A small metering pump has a round head of 316 stainless steel, 27 mm in diameter. This part gives it a threaded port for a tube fitting.

Distances are outward from the head's axis.

- Head: a flat-bottomed round seat can be milled into its side, with the floor 11 mm from the axis. A 1.5 mm passage opens in the middle of the floor. Of the three seats on a head, one has no passage and stays blind.
- Fitting: 1/4-28 thread with a flat-ended ferrule, reaching 7.5 mm into the port. It seals on the port's floor and is tightened to 250 N mm.
- The joint to the head must be permanent and leak-free.
- Liquids: aqueous reagents, water and 70% ethanol.
- 120 a year.

Turning the port on a separate piece avoids carving three bosses out of one large bar. It is 316, like the head, so that the two can be welded and resist the same liquids.

The boss is a plain cylinder, 14 mm across and 9 mm long. The fitting takes 7.5 mm, which leaves a 1.5 mm floor for the ferrule to seal on, pierced by a 1.5 mm hole to match the passage. Round the thread the wall is 3.8 mm thick, ample for 250 N mm.

The diameter also suits the seat. On a 27 mm head, a 14 mm recess with its floor 11 mm from the axis is 2.5 mm deep in the middle and still 0.5 mm at the sides. The boss is thus located all the way round before welding.

I turn it, bore the flat-bottomed port and face it to length. The 1/4-28 thread, 6 mm deep, is cut after welding, so that heat cannot distort it.

CAD program (CadQuery, mm):

```python
"""Port boss. z = 0 is its inner end, on the seat's floor 11 mm from the head's axis; z points outward, to the port's mouth."""

import cadquery as cq

UNF = 6.35  # 1/4-28 flat-bottom liquid ports
PITCH = {UNF: 0.907}
PORT_DEPTH, PORT_THREAD = 7.5, 6
PORT_D = 1.5
BOSS = (14, 9)


def core(m):
    return round((m - PITCH[m]) * 20) / 20


result = (
    cq.Workplane("XY")
    .circle(BOSS[0] / 2)
    .extrude(BOSS[1])
    .faces(">Z").workplane().hole(PORT_D)
    .faces(">Z").workplane().hole(UNF, PORT_THREAD)
    .faces(">Z").workplane().hole(core(UNF), PORT_DEPTH)
)
```
